When power fails, a pin drops beside a robot's motor shaft and must catch a part on that shaft. Design the part that is caught.

It sits on the Ø15 shaft between two bronze washers of Ø22, pressed by 70 N, and slips between them at 0.27 N m so that the gear is spared. The Ø6 pin is parallel to the shaft, 25.3 mm from its axis. Raised, its tip is 1.5 mm above the lower washer; dropped, 0.3 mm below that washer's upper face. A fixed wall stands at radius 24.3.

The motor turns at up to 3,600 rpm and drives the joint through 120:1. The joint may move 1° at most before the stop takes hold. The pin falls slowly, so give it time. Dry, 2,000 a year.

One degree at the joint is 120° at the motor. Once the pin is down, four arms stop it within 90°, or 0.75° at the joint. More arms would shorten the gaps: with four, one already passes every 4 ms at full speed. Whether the pin always catches at that speed must be tested. The 1° is not kept there either: the pin, 2.5 g under a 0.12 N spring, needs 3.5 ms just to reach the star, or 0.6° at the joint, and with the 0.75° that makes 1.4°. As drawn it is kept only up to 500 rpm, where the whole drop of 9 ms costs 0.2°. The drive cannot be counted on to slow the motor first, for the power is gone. So the pin needs a spring of 1 N, with a magnet strong enough to lift it, and the star needs six arms. At full speed, 1.2 ms to reach the star and 60° to the next arm then make 0.7° at the joint, which leaves the magnet 1.5 ms to let go. A pin that lands on an arm still falls 0.7 mm before the next one comes. The magnet's release must be tested too.

The star is laser cut from 1.2 mm C45, which clears the raised pin by 0.3 mm. Its tips reach radius 24, so they overlap the pin by 1.7 mm and clear the wall by 0.3. The hub matches the Ø22 washers, and its Ø15.2 bore turns freely on the shaft.

At the slip torque the pin pushes with 0.27 / 0.0238 = 11 N, only about 17 MPa in an arm. The first blow at speed is much harder. So the arms taper from 7 to 2.5 mm and spring along their length, the roots have 2 mm fillets, and the steel is hardened.

The part in FreeCAD (millimetres):

```python
"""Medium brake star."""

import math
import FreeCAD as App
import Part
from FreeCAD import Vector

STAR_T, STAR_ROOT, STAR_TIP = 1.2, 7, 2.5  # tapered arms spring as they strike the pin
KEY_PLAY = 0.2

nose = 15  # shaft ends
post_r, washer_d = 28.5, 22  # post radius, friction washer
star_r = post_r - 4.5

hub = washer_d / 2
root, tip = math.sqrt(hub ** 2 - (STAR_ROOT / 2) ** 2) - 0.5, math.sqrt(star_r ** 2 - (STAR_TIP / 2) ** 2)


def upright_edges(shape):
    return [e for e in shape.Edges if e.BoundBox.ZLength > STAR_T / 2]


def axis_distance(edge):
    return math.hypot(edge.CenterOfMass.x, edge.CenterOfMass.y)


profile = Part.makePolygon([
    Vector(root, -STAR_ROOT / 2, 0),
    Vector(tip, -STAR_TIP / 2, 0),
    Vector(tip, STAR_TIP / 2, 0),
    Vector(root, STAR_ROOT / 2, 0),
    Vector(root, -STAR_ROOT / 2, 0),
])
arm = Part.Face(profile).extrude(Vector(0, 0, STAR_T))
arms = [arm.rotated(Vector(0, 0, 0), Vector(0, 0, 1), 90 * i) for i in range(4)]

star = Part.makeCylinder(hub, STAR_T).multiFuse(arms).removeSplitter()
star = star.makeFillet(2, [e for e in upright_edges(star) if axis_distance(e) < hub + 1])
star = star.makeFillet(0.4, [e for e in upright_edges(star) if axis_distance(e) > tip])
star = star.cut(Part.makeCylinder((nose + KEY_PLAY) / 2, STAR_T))

result = star
Part.show(result)
```
